- Short pipe in which an air jet picks up plastic pellets that fall in from above, and blows them into a hose.
- Datum: x = 0 on the upright plate at which the pipe begins.
- A nozzle on the same plate reaches into the pipe. It is 72.8 across at the plate and ends at x 49 with a 36 mm jet.
- A drop pipe, 60 outside and 57 inside, stands on top at x 59, cut to fit and welded on.
- The pipe leaves the housing through an 80 hole in a panel whose outer face is at x 281.
- The hose has a 76 bore; its cuff covers 50 of the pipe, outside the panel.
- Air: 280 m³/h, to be kept at 18 to 25 m/s.
- 240 a year.

The hose asks for 76 mm outside. Standard 304 tube of 76 x 1.5 leaves a 73 mm bore, in which 280 m³/h run at 18.6 m/s, just inside the wanted range. The nozzle also slips into that bore with 0.2 mm to spare. So the pipe is sawn from stock tube and needs no rolling or machining of its ends.

It is 349 mm long. That puts 68 mm outside the panel: 50 for the cuff and 18 to get at it.

The only feature is a hole in the top at x 59, made with a hole saw. At 54 mm it is 3 mm smaller than the drop pipe's bore, so the drop pipe stands on solid wall all round. That wall is only 1.5 mm thick and the pellets run behind it, so the weld is made by TIG at low current, lest it burn through. The nozzle ends 10 mm before the hole's middle, so the pellets fall into the jet.

The part in build123d (millimetres):

```python
"""Injector pipe. The brief's x = 0 lies at x = 321 here; y = z = 0 is the pipe's axis."""

from build123d import *

X, Y, Z = Vector(1, 0, 0), Vector(0, 1, 0), Vector(0, 0, 1)
CUT = Mode.SUBTRACT
PIPE = 76
PIPE_WALL = 1.5
CYCLONE_X = 380
STUB_END = 670
INJECTOR_X = (315, 321)
DROP_D = 60


def disc(d, at=(0, 0)):
    return Face(Wire.make_circle(d / 2, Plane(origin=(*at, 0))))


def prism(axis, sketches, span, mode=Mode.ADD):
    """Extrudes along an axis. Sketches lie in (y, z) for "X", (x, z) for "Y" and (x, y) for "Z"; a Plane serves as an axis too."""
    plane, way = (axis, axis.z_dir) if isinstance(axis, Plane) else {"X": (Plane.YZ, X), "Y": (Plane.XZ, Y), "Z": (Plane.XY, Z)}[axis]
    place = Location(way * span[0]) * plane.location
    sketches = sketches if isinstance(sketches, list) else [sketches]
    extrude([sketch.moved(place) for sketch in sketches], amount=span[1] - span[0], dir=way, mode=mode)


def boss(axis, d, span, spots=((0, 0),), mode=Mode.ADD):
    prism(axis, [disc(d, spot) for spot in spots], span, mode)


def drill(axis, d, span, spots=((0, 0),)):
    boss(axis, d, span, spots, CUT)


def pipe(axis, span, at=(0, 0), d=PIPE, wall=PIPE_WALL):
    boss(axis, d, span, [at])
    drill(axis, d - 2 * wall, span, [at])


with BuildPart() as part:
    pipe("X", (INJECTOR_X[1], STUB_END))
    drill("Z", DROP_D - 6, (0, PIPE), [(CYCLONE_X, 0)])

result = part.part
```
